- Holds down the front edge of a drone's cargo hatch; two latches hold the rear.
- Datum: front edge of the hatch opening, measured aft, and the outer face, measured down, in mm.
- The hatch is a 1.6 thick plastic panel; the part sits under it.
- A fixed lip reaches 11 aft of the edge. Its underside is 4.9 down.
- A soft foam seal, 5 wide, 3 thick and about 1440 long, lies in a groove of the lip, all round the opening. The closed hatch squeezes it to 2.
- A stiffening beam crosses under the hatch, with its front face 41 aft of the edge.
- The hatch is set down 10 mm too far aft, tilted by about 2 degrees, then slid forward.
- Load: air at 26 m/s could lift the hatch with at most 64 N, of which the front takes half, 32 N. The foam's push comes on top.
- Opened at every delivery. 40 a year.

The part has to reach under a lip that the hatch lies on, so it is a pad with a step and a hook.

The pad is 60 mm wide, 29 long and 6 thick. It is glued to the hatch and ends against the beam, which can be bonded to it too. From its lower side a hook, 2.4 mm thick, runs forward and overlaps the lip by 7 mm. The 0.4 mm gap above it lets the hatch slide home at a slight tilt, and the overlap is shorter than the 10 mm slide. The front has to be pressed down on the foam as it slides. Let go, it rises by the 0.4 mm until the hook catches, and the foam there stays squeezed by 0.6 mm. That leaves it 2.4 mm thick, not 2 as the brief has it, so a strip 0.4 mm thick must go under the foam along the front. The front then needs a firmer push as it slides.

The foam pushes the hatch up too. At 0.02 MPa, my estimate for soft foam, its 1440 × 5 mm give 144 N, of which the front takes half, 72 N. With 32 + 72 = 104 N at the hook's very tip, 8 mm from the pad, the bending stress is 104 × 8 / (60 × 2.4² / 6), or 14.4 MPa. Foam twice as stiff would make it 24 MPa. ASA, at about 40 MPa, bears either if the layers don't peel, so I print the part on its side, with the layers running along the hook, and solid. The foam pushes for as long as the hatch is shut, and ASA creeps. But a hook that sags bears on the lip's edge, 1 mm from the pad, where even the stiffer foam's 32 + 144 = 176 N make only 3 MPa.

The part in build123d (millimetres):

```python
"""Hatch tongue. Bonded under the hatch; hooks under the front of the rim, which is the fixed lip.

Drawn at its place in the drone: x forward, y to the left, z up. The front edge of the hatch opening is at x = 294; depths count down from the outer face.
"""

import math
from bisect import bisect
from functools import cache
from build123d import *

LINES = [
    (0, 779, 349, -633, 270, 100, 130, 38, 14.5, 7, 3.3),
    (45, 722, 347, -631, 271, 99, 127, 38, 18, 7, 3.3),
    (110, 624, 338, -624, 272, 97, 115, 36, 21, 7, 3.3),
    (200, 499, 328, -600, 274, 88, 88, 32, 23, 6, 3.3),
    (300, 356, 320, -548, 278, 76, 58, 29, 20, 4, 3.3),
    (400, 218, 313, -492, 281, 63, 40, 29, 15, 1.5, 3.3),
    (500, 118, 307, -458, 283, 52, 31, 29, 12, 0.5, 2.6),
    (620, 38, 301, -462, 284, 43, 26, 30, 10, 0, 2.4),
    (800, -72, 294, -518, 287, 35, 22, 30, 8, 0, 2.4),
    (1050, -222, 286, -601, 294, 27, 18, 30, 6.5, 0, 2.4),
    (1300, -371, 278, -685, 301, 20, 14, 30, 5, 0, 2.4),
    (1400, -431, 277, -719, 304, 17, 13, 31, 4.4, 0, 2.4),
    (1450, -472, 279, -738, 306, 14, 11, 33, 3.4, 0, 2.4),
    (1480, -517, 283, -753, 308, 11, 9, 35, 2.4, 0, 2.4),
    (1500, -574, 289, -765, 309, 7, 7, 37, 1.6, 0, 2.4),
]
BODY_SKIN = 1.6
BOND = 0.1  # glue line
MAIN_HATCH = (-142, 294, -178, 178, 50, 85)
SMALL_HATCH = (-366, -218, 70, 264, 25, 25)
RIM_IN = 11
RIM_FLOOR = 1.3
GROOVES = {MAIN_HATCH: 1.9, SMALL_HATCH: 2.1}  # they squeeze the foam by a third
TONGUE_W, TONGUE_L, TONGUE_T = 60, 30, 2.4


@cache
def fairing_curves():
    """The rows of both sides, and the second derivatives of the spline through each column."""
    rows = [(-r[0], *r[1:]) for r in LINES[:0:-1]] + LINES
    bend = [[0.0] * len(r) for r in rows]
    for _ in range(40):
        for i, (a, b, c) in enumerate(zip(rows, rows[1:], rows[2:]), 1):
            g, h = b[0] - a[0], c[0] - b[0]
            bend[i] = [(6 * ((r - q) / h - (q - p) / g) - g * m - h * n) / (2 * (g + h)) for p, q, r, m, n in zip(a, b, c, bend[i - 1], bend[i + 1])]
        bend[0], bend[-1] = bend[1], bend[-2]
    return rows, bend


@cache
def station(y):
    """The row of LINES at any y."""
    rows, bend = fairing_curves()
    i = min(max(bisect([r[0] for r in rows], y) - 1, 0), len(rows) - 2)
    h = rows[i + 1][0] - rows[i][0]
    b = (y - rows[i][0]) / h
    a = 1 - b
    return [a * p + b * q + ((a**3 - a) * m + (b**3 - b) * n) * h * h / 6 for p, q, m, n in zip(rows[i], rows[i + 1], bend[i], bend[i + 1])][1:]


def contour(y, u):
    """x and z on the section at y. u is 0 at the leading edge, 1 at the trailing edge on top and -1 below."""
    x0, z0, x1, z1, rise, sink, crest, nose, reflex, edge = station(y)
    s, p, t, chord = u * u, crest / 100, rise if u > 0 else sink, x0 - x1
    w = s * (1 - p) / (s * (1 - p) + p * (1 - s))
    q, blunt = 4 * w * (1 - w), nose * p * chord / (2 * t * t * (1 - p))
    half = t * math.copysign(math.sqrt(abs(q * (q + blunt * (1 - q) * (1 - w) ** 2))), q) + s * edge / 2
    return x0 - chord * s, z0 + (z1 - z0) * s - 12 * reflex * s**4 * (1 - s) + math.copysign(1, u) * half


def slopes(y, u):
    """The outward normal (not of unit length), and how x and z change along the span."""
    (xa, za), (xb, zb), (xc, zc), (xd, zd) = contour(y, u + 1e-4), contour(y, u - 1e-4), contour(y + 0.5, u), contour(y - 0.5, u)
    run = math.hypot(xa - xb, za - zb)
    nx, nz, dx, dz = (za - zb) / run, (xb - xa) / run, xc - xd, zc - zd
    return nx, -(nx * dx + nz * dz), nz, dx, dz


def surface(y, u, depth=0.0):
    """The point of the section at y that lies depth under the outer face."""
    x, z = contour(y, u)
    if not depth:
        return x, y, z
    nx, ny, nz, dx, dz = slopes(y, u)
    k = depth / math.hypot(1, ny)
    return x - k * (nx - ny * dx), y, z - k * (nz - ny * dz)


@cache
def around(x, y, side, depth=0.0):
    """The u at which the upper (side 1) or lower (-1) face passes x."""
    low, high = 0.0, 1.06
    for _ in range(24):
        u = (low + high) / 2
        low, high = (u, high) if surface(y, side * u, depth)[0] > x else (low, u)
    return side * u


def steps(a, b, count):
    return [a + (b - a) * k / count for k in range(count + 1)]


def curve(points):
    return Edge.make_spline(points, parameters=list(range(len(points))))


def arc(y, side, depth, front=None, back=None, count=20):
    """The face at that depth, from x = front to x = back (numbers or functions of y; None: the wing's own edges)."""
    front, back = (f(y) if callable(f) else f for f in (front, back))
    start = 0.0 * side if front is None else around(front, y, side, depth)
    end = around(station(y)[2] if back is None else back, y, side, depth)
    return curve([surface(y, u, depth) for u in steps(start, end, count)])


def between(a, b):
    return Wire([a, Edge.make_line(a @ 1, b @ 1), b, Edge.make_line(b @ 0, a @ 0)])


def layer(ys, side, outer, inner, front=None, back=None, count=20):
    """The solid between two depths under one face, lofted through the sections at ys."""
    return Solid.make_loft([between(arc(y, side, outer, front, back, count), arc(y, side, inner, front, back, count)) for y in ys])


lip, ys = MAIN_HATCH[1] - RIM_IN, steps(-TONGUE_W / 2, TONGUE_W / 2, 4)
top, hook = BODY_SKIN + BOND, BODY_SKIN + BOND + GROOVES[MAIN_HATCH] + RIM_FLOOR + 0.4
with BuildPart() as tongue:
    add(layer(ys, 1, top, hook + TONGUE_T, lip + 7, lip - TONGUE_L, 4))
    add(layer(steps(-TONGUE_W, TONGUE_W, 8), 1, 0, hook, lip + 12, lip - 1, 4), mode=Mode.SUBTRACT)

result = tongue.part
```
